A protective edge runs round each end of a machine bed at shin height, where boots and pallet trucks strike it; 400 are needed a year. It closes the rim of a flat 3 mm plate whose top lies 200 mm above the floor. Taking the middle of the bed's end face as datum, the plate's edge stands 22 mm in front of that face and 1122 mm to each side, has corners of 122 mm radius, and runs back along the sides to 490 mm behind the face. A separate skirt below, 21 mm in front of the face, rises to 197 mm, and its upper edge must be hidden. Similar edging continues 1 mm beyond each rear end.

Since the band takes knocks, it is one strip without joints at the corners, where a seam would open first. It is laser cut from 3 mm S235 and bent into a U, 2250 mm wide outside with legs of 515 mm.

The corners have 122 mm inside radius, so the strip lies on the plate's edge all the way round and can be welded to it. That plate backs the band against a blow at its upper edge.

The strip is 35 mm high, from 165 to 200 mm above the floor. It laps 32 mm over the skirt with 1 mm between them, so the skirt's cut edge is out of sight.

The model, in CadQuery:

```python
"""End band."""

import cadquery as cq

HALF = 1100
CORNER_R = 100
CORNER_Y = 490
SILL_Z = (165, 200)
SILL_PROUD = 25
SILL_T = 3

x, r = HALF + SILL_PROUD, CORNER_R + SILL_PROUD - SILL_T
outer_r = r + SILL_T

result = (
    cq.Workplane("XY")
    .workplane(offset=SILL_Z[0])
    # outside of the band
    .moveTo(-x, CORNER_Y)
    .lineTo(-x, CORNER_R)
    .tangentArcPoint((outer_r, -outer_r))
    .lineTo(x - outer_r, -SILL_PROUD)
    .tangentArcPoint((outer_r, outer_r))
    .lineTo(x, CORNER_Y)
    # and back along its inside
    .lineTo(x - SILL_T, CORNER_Y)
    .lineTo(x - SILL_T, CORNER_R)
    .tangentArcPoint((-r, -r))
    .lineTo(outer_r - x, SILL_T - SILL_PROUD)
    .tangentArcPoint((-r, r))
    .lineTo(SILL_T - x, CORNER_Y)
    .close()
    .extrude(SILL_Z[1] - SILL_Z[0])
)
```
